- Takes the current from the plus end of a toy car's battery to a fuse lead on top of the battery box.
- Datum: the cell's axis, at the wall behind the terminal; y up, z toward the cell.
- The cell's nub is about 5 mm across and is pressed this way with 5 N.
- The slot in the box is 14.2 wide and 1 deep, and its front lips leave 11 open. It is entered from below. The room runs from y = -7.4 to 7.8.
- The way up through the box's top is 3.6 x 1; the top face is at y = 9.8. Over the top 1 mm the way's edge on the wall's side is cut back to z = -0.5, as room for a bend.
- The fuse's 0.5 mm leg comes up at z = -3.85 and is soldered there.
- Up to 1.2 A for moments; damp hands and old cells.
- It must not drop out when the cells are changed.
- 20,000 a year.

Cheap, springless and solderable: a flat stamping in 0.5 mm DC01 steel does it, nickel plated against damp and leaking cells. The coil at the cell's other end gives the pressure, so this piece needn't flex.

The plate is 13.6 x 14.6 with rounded corners, which leaves 0.3 a side in the slot. A pip 1 mm high and 3 mm across its top meets the middle of the nub.

A 3 mm tag rises from the plate. It goes in straight, passes the top of the box and is then bent over away from the cell, with an inner radius of 0.5. That bend keeps the terminal from dropping out, so no other fastening is needed. The tag's flat part lies on the top face, and its 1.2 mm eye, centred at z = -3.5, takes the fuse's leg against its far edge, where it is soldered.

The model, in CadQuery:

```python
"""Plus terminal."""

"""A plate in XY, its back at z = 0, with a pip for the cell's nub and a tag bent over at the top."""

import cadquery as cq

DECK_TOP = 2.5
CELL_Z = -7.3
PLATE_T, PLATE_W, PLATE_H, PLATE_CORNER = 0.5, 13.6, 14.6, 1
PIP_D, PIP_H = 3, 1
TAG_W, TAG_L, TAG_BEND_R, TAG_HOLE = 3, 4.5, 0.5, 1.2

knee = DECK_TOP - CELL_Z - TAG_BEND_R
bend_z = -TAG_BEND_R

plate = (
    cq.Workplane("XY")
    .rect(PLATE_W, PLATE_H)
    .extrude(PLATE_T)
    .edges("|Z")
    .fillet(PLATE_CORNER)
)

tag = (
    cq.Workplane("YZ")
    .lineTo(knee, 0)
    .tangentArcPoint((knee + TAG_BEND_R, bend_z), relative=False)
    .vLine(-TAG_L)
    .hLine(PLATE_T)
    .vLine(TAG_L)
    .tangentArcPoint((knee, PLATE_T), relative=False)
    .hLineTo(0)
    .close()
    .extrude(TAG_W / 2, both=True)
    .faces(">Y")
    .workplane(origin=(0, 0, bend_z - TAG_L + TAG_W / 2))
    .hole(TAG_HOLE)
)

pip = cq.Workplane(obj=cq.Solid.makeCone(PIP_D / 2 + PIP_H, PIP_D / 2, PIP_H))

result = plate.union(tag).union(pip.translate((0, 0, PLATE_T))).cut(pip)
```
